Four of these hold the two 16 mm tubes from which a drone's camera gimbal hangs. Each tube runs in a bought rubber ring that snaps into a 20 mm eye, 8 mm wide, and has 22 mm flanges. The tube's axis lies 52 mm below the underside of the hub's 2 mm bottom plate. The plate has two 3.4 mm holes for each hanger, 14 mm apart across the tube and centred over it, with M3 screws coming down from above. In a hard pull-up one hanger carries 43 N downwards, and braking adds 20 N along the tube. It works outdoors, and 200 are needed a year.

The rubber ring fixes the thickness at 8 mm and the eye at 20 mm. I put 4 mm of metal round the eye, which makes a 28 mm ring, and join it to a 22 mm wide stem with 6 mm fillets. The whole outline can be milled from 8 mm aluminium plate in one setting, and the two M3 threads are then tapped 8 mm deep in the top edge.

A 15 x 26 mm window lightens the stem and leaves two legs of 3.5 x 8 mm. The pull along the tube is the hard case for them: 20 N on a 39 mm arm, over a section modulus of 75 mm³, gives about 10 MPa, which is little for 6061-T6. The window starts 13 mm down, so the drilled threads end in solid metal. Its lower end cuts 1 mm into the ring and leaves 3 mm of metal above the eye, where the rubber ring's flanges need only 1 mm.

The part in OpenSCAD (millimetres):

```openscad
// Rail hanger.

$fn = 96;

CORE = 2.5;  // tap drill, M3
PITCH = 0.5;
HUB_GAP = 56;
PLATE_T = 2;
POST_THREAD = 8;
RAIL_DROP = 82;
HANGER_W = 22;
HANGER_T = 8;
HANGER_SCREW = 7;
RING_D = 28;
HANGER_WINDOW = [15, 26, 4];  // width, height, corner radius
HANGER_WINDOW_Z = -26;
RING_HOLE = 20;
TOP = HUB_GAP / 2 + PLATE_T;
BOTH = [1, -1];
eps = 0.01;


// A blind hole ends in the drill's point.
module drill(d, depth, point = false) {
    rotate_extrude()
        polygon([
            [0, eps],
            [d / 2, eps],
            [d / 2, -depth],
            [0, -depth - (point ? 0.3 * d : eps)]
        ]);
}


// Blind threads, drilled four pitches deeper than they are tapped.
module tap(m, depth) {
    union() {
        translate([0, 0, 0])
            cylinder_down(m, depth);
        drill(CORE, depth + 4 * PITCH, point = true);
    }
}


module cylinder_down(d, depth) {
    translate([0, 0, -depth])
        cylinder(d = d, h = depth + 2 * eps);
}


module rounded_rectangle(width, height, r) {
    offset(r = r)
        square([width - 2 * r, height - 2 * r], center = true);
}


module hanger_outline() {
    drop = RAIL_DROP - TOP;
    difference() {
        // fillets where the strap runs into the ring
        offset(r = -6) offset(delta = 6)
            union() {
                translate([-HANGER_W / 2, -drop])
                    square([HANGER_W, drop]);
                translate([0, -drop])
                    circle(d = RING_D);
            }
        translate([0, -drop])
            circle(d = RING_HOLE);
        translate([0, HANGER_WINDOW_Z])
            rounded_rectangle(HANGER_WINDOW[0], HANGER_WINDOW[1], HANGER_WINDOW[2]);
    }
}


difference() {
    rotate([90, 0, 0])
        linear_extrude(HANGER_T, center = true)
            hanger_outline();
    for (s = BOTH)
        translate([s * HANGER_SCREW, 0, 0])
            tap(3, POST_THREAD);
}
```
